- Rear beam of a wheeled stand for engines up to 450 kg. It carries the foot of the stand's column at its middle and a wheel at each end.
- Datum: centre of the top seat, where the column's foot rests on a flat 150 mm wide.
- The foot also hangs down behind the beam, with an inside bend radius of 5 mm. Two M10 bolts run fore and aft through both, 58 mm either side of the middle and 25 mm below the seat, tightened to 25 N·m.
- One M10 bolt passes upright through the middle.
- Axles, 20 mm in diameter, are welded underneath, centres 60 mm below the seat. Their wheels' inner faces are 353 mm from the middle; stay 5 mm clear of them.
- Worst load: 2.0 kN up on one wheel, 368 mm out, on an uneven floor with the engine off balance.
- Damp, oily garages. 4,000 a year.

The seat is 60 mm above the axle centres and the axles are 10 mm in radius, so the beam is 50 mm deep. Square S355 tube, 50 × 50 × 4, gives flat faces for the foot, the bolts and the axle welds. Its 6 mm corner radius clears the foot's 5 mm bend, so both faces seat.

The worst bending is at the middle: 2.0 kN × 368 mm = 736 N·m. The upright hole leaves 8,000 mm³ there, so the stress is about 92 MPa. Strength would allow a thinner wall; I keep 4 mm so that the sides bear the bolts' clamp without spacer tubes inside. The fore-and-aft holes lie at mid height, where bending is least.

At 690 mm long, each end stops 8 mm short of the wheel and leaves a long seat for the axle. The tube is sawn, drilled 11 mm in a jig and, once the axles are welded on, powder coated.

The model, in CadQuery:

```python
"""Rear crossmember, along x with z up. The origin is the tube's centre, 25 mm below the seat."""

import cadquery as cq

TUBE, TUBE_R = 50, 6
TUBE_WALL = 4
REAR_L = 690
FRAME_PITCH = 116
FRAME_HOLE = 11


def box_section(w, h, wall, r, length):
    outer = cq.Workplane("XY").box(length, w, h).edges("|X").fillet(r)
    inner = (
        cq.Workplane("XY")
        .box(length, w - 2 * wall, h - 2 * wall)
        .edges("|X")
        .fillet(r - wall)
    )
    return outer.cut(inner)


tube = (
    box_section(TUBE, TUBE, TUBE_WALL, TUBE_R, REAR_L)
    .faces("<Y")
    .workplane(centerOption="CenterOfBoundBox")
    .pushPoints([(-FRAME_PITCH / 2, 0), (FRAME_PITCH / 2, 0)])
    .hole(FRAME_HOLE)
    .faces(">Z")
    .workplane(centerOption="CenterOfBoundBox")
    .hole(FRAME_HOLE)  # for the upright bolt
)

result = tube
```
